Cables pass down through three openings in the steel bed of a glass scriber. Each opening is 60 mm square with 15 mm corner radii, cut through 24 mm plate. Glass splinters collect on the bed and must not slide into the opening, and the cables, up to 12 mm thick, must not rub on its cut edge.

Design one lining that suits all three openings. From the plate's top you have 40 mm of height, and 20 mm all round the opening. Below the plate 15 mm is free. Leave at least 50 x 50 mm clear for cables. The only load is the cables' weight and a tug during service. It must go in from above, without machining the bed further. We need 120 a year.

The part has to be a fence above the plate and a lining through it, so I make it one sleeve with a step. The lower part is 59.4 square, 0.3 clear of the opening on each side, and reaches 2 mm below the plate so that it covers the bottom edge too. Above the plate it widens to 65 square. That shoulder rests on the bed and sets the height, and sealant holds the part and closes the gap.

The fence stands 15 mm high to stop sliding splinters, and its top edges are rounded to 2 mm where cables bend over. The way through is 54.4 square, above the 50 asked for.

At 120 a year a mould isn't worth buying. PA12 printed from powder needs none, is tough, and doesn't cut cable sheaths. The wall is 2.5 mm in the plate and 5.3 above.

The part in build123d (millimetres):

```python
"""Cable collar. Stands round an opening of the bed: it keeps splinters out, and the cables off the cut edge."""

from build123d import *

BED_T = 24
BED_WAY = 60
BED_WAY_R = 15
COLLAR_H = 15
COLLAR_WALL = 2.5


def rect(w, h, r=0, centres=((0, 0),), plane=Plane.XY):
    with BuildSketch(plane) as sketch:
        with Locations(*[c[:2] for c in centres]):
            RectangleRounded(w, h, r) if r else Rectangle(w, h)
    return sketch.sketch


section = lambda grow: rect(BED_WAY + 2 * grow, BED_WAY + 2 * grow, BED_WAY_R + grow)
with BuildPart() as collar:
    extrude(section(-0.3), -BED_T - 2)
    extrude(section(COLLAR_WALL), COLLAR_H)
    extrude(section(-0.3 - COLLAR_WALL), BED_T + 2, both=True, mode=Mode.SUBTRACT)
    fillet(collar.edges().group_by(Axis.Z)[-1], 2)

result = collar.part
```
